On the upper skin of a foam survey drone, an arming button needs a firm mount that leaves the surface smooth and can't be pressed by a careless hand. The foam has a flat-floored pocket for it, 22.2 × 68.2 mm with 3 mm corners, long side fore and aft. The curved skin lies about 14 mm above the floor at the front of the pocket and about 5 mm at the rear. The button has an M12 body, a 14 mm flange and a cap that stands 4 mm above its seat. It sits 19 mm ahead of the pocket's middle, with its nut below the floor in an 18 mm recess. Expect sun, dust and air at 40 °C. One per aircraft, 100 a year.

Its top must continue a doubly curved skin, and 100 a year don't pay for a mould, so it is printed from PA12 powder. The underside is flat and glues to the pocket's floor. The outline is 22 × 68 mm, which leaves 0.1 mm all round for glue.

The button goes at the front, where the plate is thickest. A well of 18 × 26 mm leads down to a seat 4 mm above the underside. The cap then ends 8 mm above the pocket's floor and stays below the skin around it, so a flat hand passes over it but a finger reaches it. The 18 mm width clears the 14 mm flange and leaves side walls of 2 mm.

A 12.3 mm hole passes the button's body, and the 4 mm of nylon under the seat is clamped between flange and nut.

The part in build123d (millimetres):

```python
"""Switch plate. Flush with the upper skin; the arming button lies in a well at its front.

Drawn in its place on the aircraft: x to the right, y ahead from the nose, z up from the wing's chord plane.
The pocket's middle is at x = -135, y = -646, and its floor at z = 9. A station is a distance aft of the nose.
"""

import functools
import math
from build123d import *

CUT = Mode.SUBTRACT
UP = (0, 0, 1)
DOWN = (0, 0, -1)


def peg(d, z0, z1, at=(0, 0), mode=Mode.ADD):
    with Locations((*at, (z0 + z1) / 2)):
        Cylinder(d / 2, abs(z1 - z0), mode=mode)


def shape(points, r=0):
    """A polygon with its corners rounded to r, or to a corner's own third number."""
    with BuildSketch() as sketch:
        Polygon(*[p[:2] for p in points], align=None)
        for p in points:
            if radius := p[2] if len(p) > 2 else r:
                fillet(sketch.vertices().sort_by_distance((*p[:2], 0))[0], radius)
    return sketch.sketch


def oblong(x0, x1, y0, y1, r=0):
    return shape([(x0, y0), (x1, y0), (x1, y1), (x0, y1)], r)


def prism(sketch, z0, z1, mode=Mode.ADD, taper=0):
    extrude(sketch.moved(Pos(0, 0, z0)), amount=abs(z1 - z0), dir=UP if z1 > z0 else DOWN, taper=taper, mode=mode)


CHORD_STEPS = (0, 0.01, 0.04, 0.1, 0.2, 0.32, 0.46, 0.6, 0.74, 0.87, 1)
WING_SHAPE = (0, 0.22, 0.46, 0.72, 0.93, 1, 0.93, 0.75, 0.51, 0.26, 0)
HULL_SHAPE = (0, 0.25, 0.51, 0.77, 0.95, 1, 0.97, 0.88, 0.76, 0.59, 0)
EDGE = 1.7  # half of the trailing edge's land
BODY_ROWS = [(0, 0, 815, 75, 88, 1, EDGE, 0), (39, 6, 808, 72, 86, 1, EDGE, 0), (78, 28, 780, 63, 77, 0.9, EDGE, 0), (117, 70, 748, 49, 58, 0.6, EDGE, 0),
             (156, 124, 728, 36, 37, 0.25, EDGE, 0), (195, 172, 718, 30, 26, 0.05, EDGE, 0), (247, 216, 716, 27, 24, 0, EDGE, 0)]
TAIL = 835
BOOM = [(0, 600), (44, 600), (50, 690), (50, 760), (48, TAIL, 6), (0, TAIL)]  # radius, station
SWITCH_AT, SWITCH_PLATE, SWITCH_FLOOR = (-135, -646, 9), (22, 68), 13  # on the left deck
BUTTON_AT = (SWITCH_AT[0], -627, SWITCH_FLOOR)
BUTTON_D = 12


def between(rows, x):
    """The row at x, on curves through the given rows that never overshoot them."""
    rates = [[(v - u) / (b[0] - a[0]) for u, v in zip(a, b)] for a, b in zip(rows, rows[1:])]
    slopes = [rates[0], *([2 * p * q / (p + q) if p * q > 0 else 0 for p, q in zip(a, b)] for a, b in zip(rates, rates[1:])), rates[-1]]
    k = max([0] + [i for i in range(len(rows) - 1) if rows[i][0] <= x])
    h = rows[k + 1][0] - rows[k][0]
    t = (x - rows[k][0]) / h
    return [(1 + 2 * t) * (1 - t) ** 2 * a + t * (1 - t) ** 2 * h * p + t * t * (3 - 2 * t) * b + t * t * (t - 1) * h * q for a, b, p, q in zip(rows[k], rows[k + 1], slopes[k], slopes[k + 1])]


def airfoil(row):
    x, front, rear, top, bottom, full, land, z = row
    upper, lower = (Edge.make_spline([Vector(x, -front - t * (rear - front), z + side * (high * (w + full * (h - w)) + land * t * t)) for t, w, h in zip(CHORD_STEPS, WING_SHAPE, HULL_SHAPE)],
                                     parameters=[math.sqrt(t) for t in CHORD_STEPS]) for side, high in ((1, top), (-1, bottom)))
    return Wire([upper, Edge.make_line(upper @ 1, lower @ 1), lower])


def stations(rows, count):
    return [between(rows, rows[0][0] + (rows[-1][0] - rows[0][0]) * k / count) for k in range(count + 1)]


def lofted(rows, count):
    return Solid.make_loft([airfoil(row) for row in stations(rows, count)])


def trimmed(skin, outline, z0, z1, lift=0):
    """What lies of the skin, lifted, inside an outline."""
    with BuildPart() as part:
        prism(outline, z0, z1)
        add(skin.moved(Pos(0, 0, lift)), mode=Mode.INTERSECT)
    return part.part


@functools.cache
def whole_skin():
    with BuildPart() as skin:
        add(lofted([(-row[0], *row[1:]) for row in BODY_ROWS[:0:-1]] + BODY_ROWS, 20))
        revolve(shape([(p[0], -p[1], *p[2:]) for p in BOOM]).moved(Rot(0, 90, 0)), Axis.Y)
    return skin.part


def centred(at, size, r, grow=0):
    return oblong(at[0] - size[0] / 2 - grow, at[0] + size[0] / 2 + grow, at[1] - size[1] / 2 - grow, at[1] + size[1] / 2 + grow, r)


with BuildPart() as part:
    add(trimmed(whole_skin(), centred(SWITCH_AT, SWITCH_PLATE, 3), SWITCH_AT[2], 100))
    prism(centred(BUTTON_AT, (18, 26), 4), SWITCH_FLOOR, 100, CUT)
    peg(BUTTON_D + 0.3, 0, SWITCH_FLOOR, BUTTON_AT[:2], CUT)

result = part.part
```
